A stage robot's controller runs on a 9 V block battery that lies between two decks, 25 mm apart. The holder has to let a user change it from the front without tools.

Positions are from the deck's centre on its upper face, with +x to the rear and +y to the right:
- M3 threads beneath the deck at (-25, 22.5), (25, 22.5) and (25, -22.5).
- A standoff 6.4 mm across at (-46.5, 0) and a screw head 5.6 mm across at (-40, 0), both to be passed by the battery.
- Battery: 26.5 x 17.5 mm at most and 24.5 x 15.5 at least, body 46.2 long, 46 g, terminals forward. The snap clip on them is 26 x 13 mm and reaches 5.5 mm ahead of the body.
- A foam pad under the upper deck presses the battery down.
- Two 1.4 mm leads run fore and aft past (18, 12), with their undersides 15.6 mm up. They need tying there with a 2.5 mm cable tie.

The battery must stay in when the robot pitches forward by 28 degrees. Two holders a year.

A battery pointing straight ahead from the middle of the deck would run into the front standoff, so I turn it by 20 degrees with its foot at (0, -6). It then passes the standoff by about 5 mm.

The holder is an open tray with 1.6 mm walls, 0.3 mm clear of the largest battery a side and flared at the mouth. The battery slides in over a ramped curb, 1 mm high, on a tongue in front. The foam presses it down behind the curb, which holds it when the robot pitches forward. The rear stop is only 4 mm high, so a finger can reach the battery's foot and push it out.

Three ears reach the given threads. A post at (18, 12) carries the leads, with a 4 x 2 mm opening under its top bar for the tie.

At two a year I print it in PETG on its base. The bar over the opening is a 4 mm bridge, so nothing needs support.

The part in FreeCAD (millimetres):

```python
"""Battery cradle. The 9 V block slides in from the front, over a ramped curb and up to a low stop; a finger on its foot pushes a spent one out."""

import FreeCAD as App
import Part
from FreeCAD import Vector

SIDES = (-1, 1)  # front, rear
FREE = 0.3
LEAD_IN = 0.5
M3_CLEAR = 3.4
BRACKET_SCREW = (25, 22.5)  # from the deck's middle
BLOCK_W, BLOCK_D, BLOCK_L = 26.5, 17.5, 46.2
BLOCK_AT, BLOCK_SKEW = (0, -6), 20  # its foot on the lower deck; it lies askew to pass the front standoff
CRADLE_WALL, CRADLE_L, CRADLE_EAR_D, CRADLE_EAR_T = 1.6, 31, 9, 2.4
CRADLE_STOP_H = 4  # low, so that a finger reaches the block's foot
CURB_W, CURB_H, CURB_PLAY = 12, 1, 0.4  # under the snap clip
SADDLE_AT, SADDLE_L, SADDLE_H = (18, 12), 6, 15.6  # post for the drive leads' tie
CRADLE_SCREWS = [(-BRACKET_SCREW[0], BRACKET_SCREW[1]), BRACKET_SCREW, (BRACKET_SCREW[0], -BRACKET_SCREW[1])]
LEAD_D = 1.4
TIE_LOOP = (12, 6.4)
TIE_R = 1.5
TIE_T = 1

inner, curb = BLOCK_W / 2 + FREE, BLOCK_L + CURB_PLAY
outer, ramp = inner + CRADLE_WALL, 2 * CURB_H
bar = TIE_LOOP[1] - LEAD_D
foot = Vector(*BLOCK_AT, 0)
base = App.Placement(foot, App.Rotation(Vector(0, 0, 1), BLOCK_SKEW))  # on the lower deck

# the tray lies along -X, with its foot at the origin
tray = [
    Part.makeBox(CRADLE_L, 2 * outer, CRADLE_WALL, Vector(-CRADLE_L, -outer, 0)),
    Part.makeBox(CRADLE_WALL, 2 * outer, CRADLE_WALL + CRADLE_STOP_H, Vector(0, -outer, 0)),
]

# the walls, with a lead-in at the mouth
for s in SIDES:
    points = [(inner, 0), (outer, 0), (outer, CRADLE_L), (inner + LEAD_IN, CRADLE_L), (inner, CRADLE_L - ramp), (inner, 0)]
    profile = Part.makePolygon([Vector(-l, s * w, 0) for w, l in points])
    tray.append(Part.Face(profile).extrude(Vector(0, 0, CRADLE_WALL + BLOCK_D)))

# the tongue with the curb
points = [(0, 0), (CRADLE_WALL, 0), (CRADLE_WALL, curb), (CRADLE_WALL + CURB_H, curb + CURB_H), (CRADLE_WALL + CURB_H, curb + ramp),
          (CRADLE_WALL, curb + 2 * ramp), (0, curb + 2 * ramp), (0, 0)]
profile = Part.makePolygon([Vector(-l, -CURB_W / 2, h) for h, l in points])
tray.append(Part.Face(profile).extrude(Vector(0, CURB_W, 0)))

parts = [shape.transformed(base.toMatrix()) for shape in tray]

# the saddle: a block, and a rounded bar above the tie's slot
length = SADDLE_L + 2
x, y = SADDLE_AT[0] - length / 2, SADDLE_AT[1] - TIE_LOOP[0] / 2
parts.append(Part.makeBox(length, TIE_LOOP[0], SADDLE_H - bar - 2 * TIE_T, Vector(x, y, 0)))
saddle_bar = Part.makeBox(length, TIE_LOOP[0], bar, Vector(x, y, SADDLE_H - bar))
parts.append(saddle_bar.makeFillet(TIE_R, [e for e in saddle_bar.Edges if e.BoundBox.XLength > 1]))
for s in SIDES:  # the cheeks on each side of the tie's slot
    parts.append(Part.makeBox(2, TIE_LOOP[0], SADDLE_H - TIE_R, Vector(SADDLE_AT[0] + s * SADDLE_L / 2 - 1, y, 0)))

# the ears, each an arm from the block's foot to its screw
holes = []
for screw in CRADLE_SCREWS:
    end = Vector(*screw, 0)
    along = (end - foot).normalize() * (CRADLE_EAR_D / 2)
    side = Vector(-along.y, along.x, 0)
    sides = Part.makePolygon([end + side, foot + side, foot - side, end - side])
    tip = Part.Arc(end - side, end + along, end + side).toShape()
    parts.append(Part.Face(Part.Wire(sides.Edges + [tip])).extrude(Vector(0, 0, CRADLE_WALL)))
    parts.append(Part.makeCylinder(CRADLE_EAR_D / 2 - 0.5, CRADLE_EAR_T, end))
    holes.append(Part.makeCylinder(M3_CLEAR / 2, CRADLE_EAR_T + 2, end - Vector(0, 0, 1)))

cradle = parts[0].multiFuse(parts[1:]).removeSplitter()
for hole in holes:
    cradle = cradle.cut(hole)

result = cradle
Part.show(result)
```
